The tank bay of a cleaning robot needs a top that opens to 90° and bears a careless push of 70 N on its far edge when open. Measure from the hinge axis, rearward and down. Each of two bought hinges, centred 85 mm off the centreline, holds with 1.5 N·m of friction and stops at 15 N·m; its leaf offers a flat face 5 down, with four 3.5 mm screws at 14 and 52 rearward, 20 to each side of its centre. The fixed deck ends 9 ahead of the axis in a lip 1 thick; below the lip it is cut back to 12 ahead, so that the lid's front edge can swing under it. The bay is 397 wide, with a round tail that ends 396 rearward. Tank tops lie 19.5 down and their handles 8.5 down. A filler neck, 44 mm across, stands 341 rearward, its top 3 down. A flap of 58 x 51 x 2.4 mm with 2.2 mm pegs, hinged 315 rearward, gives access to it with the lid shut. 3,000 a year, painted.

The lid is a wide, thin, painted cover that people lean on, so PC-ABS, moulded with a wall of about 2.8 mm and a shallow dome that sheds water.

The open lid is a long lever: 70 N × 0.396 m is 28 N·m, just inside the two hinges' 30 N·m. Per hinge that is 14 N·m over screw rows 38 mm apart, or about 180 N on each screw. Eight bosses, 7.4 mm at the tip, take them. A rib along each side of every boss runs on far into the lid and spreads that pull. Four cross ribs stiffen the width; they end 2.5 mm below the axis, clear of the tanks' handles.

A collar with a 38 mm bore comes down on the filler neck. It guides the water in and is the closed lid's stop.

The flap lies in a recess with a finger notch, and its pegs snap into keyholes, so it needs no pin.

The model, in build123d:

```python
"""Lid, as it lies closed. x runs rearward and z up; the hinge axis is at x = -198, z = 322."""

import math
from build123d import *

FAR = 600
DRAFT = 1
RIB_DRAFT = 0.6
WALL = 2.8                                     # shells
COVE = 1.7
SIDES = (-1, 1)                                # left, right
PILOT = {2.9: 2.4, 3.5: 2.9, 4.2: 3.5}         # thread-forming screws


def pairs(*spots):
    """Each spot (x, y) and its image on the other side."""
    return [(x, side * y) for x, y in spots for side in SIDES]


HALF, NOSE_X, TAIL_X = 198.5, -321.5, 198.5
BOW_R, CORNER_R, TAIL_R = 850, 82, 172
CORNER_X, CORNER_Y = -231, HALF - CORNER_R
CROWN_Z, CROWN_X, CROWN_RX, CROWN_RY = 330.8, -160, 10500, 2300
GAP_X = -214
SEAM_X = -206.2
SEAM = 2
LID_ROWS = [(303, 3.5), (309, 3.7), (316, 9.5), (317.5, 19.6), (333, 30.5)]
LID_ROOM = [(300, 6.1), (308, 6.4), (313.4, 10.9), (314.9, 21.2), (333, 33.9)]
FLAP = (117, 0)
FLAP_SIZE = (58, 51)
FLAP_T = 2.4
FILLER_X, FILLER_D, FILLER_Z = 143, 38, 319
HINGE_Y = 85
HINGE_T = 4
LEAF_PITCH = 20
LEAF_Z = 313
LEAF_SCREW_X = (-184, -146)
LID_RIB_OFF, LID_RIB_Z = 3.3, 318              # a rib on each side of the lid's bosses carries a push against the hinges' stops
LID_SCREWS = pairs(*((x, HINGE_Y + side * LEAF_PITCH) for x in LEAF_SCREW_X for side in SIDES))


def point(axis, u, v, w):
    return Vector(*{"z": (u, v, w), "x": (w, u, v), "y": (u, w, v)}[axis])


def tan(degrees):
    return math.tan(math.radians(degrees))


def polar(r, degrees, u=0.0, v=0.0):
    return u + r * math.cos(math.radians(degrees)), v + r * math.sin(math.radians(degrees))


def rect(u0, u1, v0, v1, r=0):
    (u0, u1), (v0, v1) = sorted((u0, u1)), sorted((v0, v1))
    return [(u0, v0, r), (u1, v0, r), (u1, v1, r), (u0, v1, r)]


def both(half):
    """The corners of an outline that is symmetric in v, from those on one side."""
    return [*half, *((c[0], -c[1], *c[2:]) for c in reversed(half))]


def outline(corners, w=0.0, axis="z", inset=0.0):
    """A closed sketch through corners (u, v) or (u, v, radius), drawn in by inset."""
    spots = [Vector(*c[:2]) for c in corners]
    hand = math.copysign(1, sum(a.cross(b).Z for a, b in zip(spots, spots[1:] + spots[:1])))
    ends = []
    for k, spot in enumerate(spots):
        come, go = (spot - spots[k - 1]).normalized(), (spots[(k + 1) % len(spots)] - spot).normalized()
        spot += Vector(-come.Y - go.Y, come.X + go.X) * (hand * inset / (1 + come.dot(go)))
        r = corners[k][2] if len(corners[k]) > 2 else 0
        if r:
            r, half = max(r - inset * math.copysign(1, hand * come.cross(go).Z), 0.2), math.acos(come.dot(go)) / 2
            ends.append((spot - come * r * math.tan(half), spot + (go - come).normalized() * r * (1 / math.cos(half) - 1), spot + go * r * math.tan(half)))
        else:
            ends.append((spot,))
    ends, edges = [[point(axis, p.X, p.Y, w) for p in end] for end in ends], []
    for end, following in zip(ends, ends[1:] + ends[:1]):
        if len(end) == 3:
            edges.append(Edge.make_three_point_arc(*end))
        if (end[-1] - following[0]).length > 1e-6:
            edges.append(Edge.make_line(end[-1], following[0]))
    return Wire(edges)


def prism(corners, w0, w1, draft=0.0, axis="z", inset=0.0):
    """An outline extruded from w0 to w1; it narrows toward w1 by the draft."""
    if draft:
        return Solid.make_loft([outline(corners, w0, axis, inset), outline(corners, w1, axis, inset + abs(w1 - w0) * tan(draft))], ruled=True)
    return Solid.extrude(Face(outline(corners, w0, axis, inset)), point(axis, 0, 0, w1 - w0))


def block(u0, u1, v0, v1, w0, w1, r=0, draft=0.0, axis="z"):
    return prism(rect(u0, u1, v0, v1, r), w0, w1, draft, axis)


def peg(u, v, w0, w1, d, draft=0.0, axis="z"):
    """A round boss, pin or hole of diameter d at w0."""
    seat, high = Plane(point(axis, u, v, w0), z_dir=point(axis, 0, 0, w1 - w0)), abs(w1 - w0)
    return Solid.make_cone(d / 2, d / 2 - high * tan(draft), high, seat) if draft else Solid.make_cylinder(d / 2, high, seat)


def boss(u, v, tip, root, d, axis="z"):
    """A drafted boss of diameter d at its tip."""
    return peg(u, v, tip, root, d, -RIB_DRAFT, axis)


def rib(u0, u1, v0, v1, tip, root, axis="z"):
    """A drafted rib that has these sizes at its tip."""
    return block(u0, u1, v0, v1, tip, root, draft=-RIB_DRAFT, axis=axis)


def cored(spots, mouth, floor, d, axis="z"):
    """Moulded pilot holes: a tenth over d at the mouth, and drafted."""
    return [peg(u, v, mouth, floor, d + 0.1, RIB_DRAFT, axis) for u, v in spots]


def grow(*features):
    add(list(features))


def cut(*features):
    add(list(features), mode=Mode.SUBTRACT)


def corners_of(shape, hollow, where):
    """The shape's hollow or proud edges, of those whose middle meets the condition."""
    normals, found = {}, []
    for face in shape.faces():
        for edge in face.edges():
            if where(edge @ 0.5):
                normal = face.normal_at(edge @ 0.5)
                if edge in normals and normals[edge].cross(normal).dot(edge % 0.5) * (1 if hollow else -1) > 0.3:
                    found.append(edge)
                normals[edge] = normal
    return found


def cove(part, r, where=lambda p: True):
    """Rounds these inside corners of the piece that is being built."""
    fillet(corners_of(part.part, True, where), r)


def blunted(shape, r, where=lambda p: True):
    """The shape with these of its outside edges rounded; cut from a piece, it leaves round inside corners."""
    return shape.fillet(r, corners_of(shape, False, where))


def beyond(axis, w, way):
    """All that lies on one side of a plane."""
    return block(-FAR, FAR, -FAR, FAR, w, way * FAR, axis=axis)


def plan(z, inset=0.0, part="all"):
    """The plan at a height: bowed front, round corners, larger ones at the tail. The "nose" flares for draft, the "tail" is cut square ahead."""
    half, flare = HALF - inset, DRAFT * (part == "nose")
    if part == "tail":
        return outline(both([(CORNER_X - 20, HALF), (TAIL_X, HALF, TAIL_R)]), z, inset=inset)
    corner, centre_y = CORNER_R - inset, CORNER_Y - (GAP_X - CORNER_X) * tan(flare)
    meet = math.degrees(math.asin(centre_y / (BOW_R - CORNER_R)))
    centre_x = NOSE_X + BOW_R - (BOW_R - CORNER_R) * math.cos(math.radians(meet))
    a, b, side = (polar(corner, 180 - angle, centre_x, centre_y) for angle in (meet, 45, 90 - flare))
    bend = TAIL_X - TAIL_R
    edges = [Edge.make_three_point_arc((*side, z), (*b, z), (*a, z)), Edge.make_line((*side, z), (bend, side[1] + (bend - side[0]) * tan(flare), z))]
    if not flare:
        edges.append(Edge.make_three_point_arc((bend, half, z), (*polar(TAIL_R - inset, 45, bend, HALF - TAIL_R), z), (TAIL_X - inset, HALF - TAIL_R, z)))
    end = edges[-1] @ 1
    bow = Edge.make_three_point_arc((*a, z), (NOSE_X + inset, 0, z), (a[0], -a[1], z))
    return Wire([bow, *(edge.mirror(Plane.XZ) for edge in edges), Edge.make_line((end.X, -end.Y, z), end), *reversed(edges)])


def hull(rows, wall=0.0, part="all"):
    """The body through rows of (height, inset), or the room inside a wall."""
    return Solid.make_loft([plan(z, inset + wall, part) for z, inset in rows], ruled=True)


def crown_z(x, y):
    return CROWN_Z - y * y / (2 * CROWN_RY) - (x - CROWN_X) ** 2 / (2 * CROWN_RX)


def crown(drop=0.0):
    """All below the domed top of deck and lid."""
    def poles(middle, reach, radius, degree=8):
        return [(middle + reach * k / degree, -reach ** 2 / (2 * radius) * (k * k - degree) / (degree * (degree - 1))) for k in range(-degree, degree + 1, 2)]
    net = [[(x, y, CROWN_Z - drop + dx + dy) for y, dy in poles(0, HALF + 40, CROWN_RY)] for x, dx in poles(CROWN_X, 360, CROWN_RX)]
    return Solid.extrude(Face.make_bezier_surface(net), (0, 0, -120))


def on_crown(x, y):
    """The place that lies flat on the top at (x, y)."""
    return Plane((x, y, crown_z(x, y)), x_dir=(1, 0, -(x - CROWN_X) / CROWN_RX), z_dir=((x - CROWN_X) / CROWN_RX, y / CROWN_RY, 1)).location


FLAP_PLACE = on_crown(FLAP[0] + FLAP_SIZE[1] / 2, FLAP[1]) * Pos(-FLAP_SIZE[1] / 2, 0, -FLAP_T / 2) * Rot(0, 0, 90)
PEG_D, PEG_L = 2.2, 3


def flap_outline(size, r):
    return [(-size[0] / 2, 0), (-size[0] / 2, -size[1], r), (size[0] / 2, -size[1], r), (size[0] / 2, 0)]


def flap_pad(size, depth):
    """The wall behind a flap's recess."""
    return block(-size[0] / 2 - 6, size[0] / 2 + 6, -size[1] - 8, 4.5, 0, -depth, 6, 8)


def flap_recess(size, r):
    """The recess, its finger notch, and the keyholes that the flap's pegs snap into."""
    reach = size[0] / 2 + PEG_L + 0.4
    corners = [(x, y or FLAP_T / 2, *rest) for x, y, *rest in flap_outline(size, r)]
    return [prism(corners, -FLAP_T / 2 - 0.05, 4, -5, inset=-0.3), block(-size[0] / 2 + 4, size[0] / 2 - 4, -size[1] - 5, -size[1] + 2, -FLAP_T / 2 - 0.05, 4, 2, -5),
            peg(0, 0, -reach, reach, PEG_D + 0.2, axis="x"), block(-reach, reach, -1, 1, 0, 4)]


def lid_body(share=0.0):
    """The lid's outside (0), the room in it (1), or a face between the two."""
    rows = [(a[0] + share * (b[0] - a[0]), a[1] + share * (b[1] - a[1])) for a, b in zip(LID_ROWS, LID_ROOM)]
    return hull(rows, part="tail").intersect(crown(share * WALL)).solids()[0]


with BuildPart() as part:
    grow(lid_body())
    cove(part, COVE, lambda p: p.X > SEAM_X)
    with BuildPart(mode=Mode.SUBTRACT):
        grow(blunted(lid_body(1), COVE, lambda p: p.Z > LID_ROWS[0][0] and p.X > SEAM_X))
        cut(*(rib(x, 100, y + off - 0.7, y + off + 0.7, LID_RIB_Z, 332) for x, y in LID_SCREWS[:4] for off in (-LID_RIB_OFF, LID_RIB_OFF)), *(rib(x - 0.7, x + 0.7, -112, 112, 319.5, 332) for x in (LEAF_SCREW_X[1], -70, 10, 92)))
        cut(*(boss(x, y, LEAF_Z + HINGE_T, 332, 7.4) for x, y in LID_SCREWS), FLAP_PLACE * flap_pad(FLAP_SIZE, 3.6), boss(FILLER_X, 0, FILLER_Z, 326, FILLER_D + 4.4))
    cut(beyond("x", SEAM_X + SEAM / 2, -1), *(FLAP_PLACE * tool for tool in flap_recess(FLAP_SIZE, 8)))
    cut(peg(FILLER_X, 0, FILLER_Z, 335, FILLER_D, -DRAFT), *cored(LID_SCREWS, LEAF_Z + HINGE_T, 326.5, PILOT[3.5]))

result = part.part
```
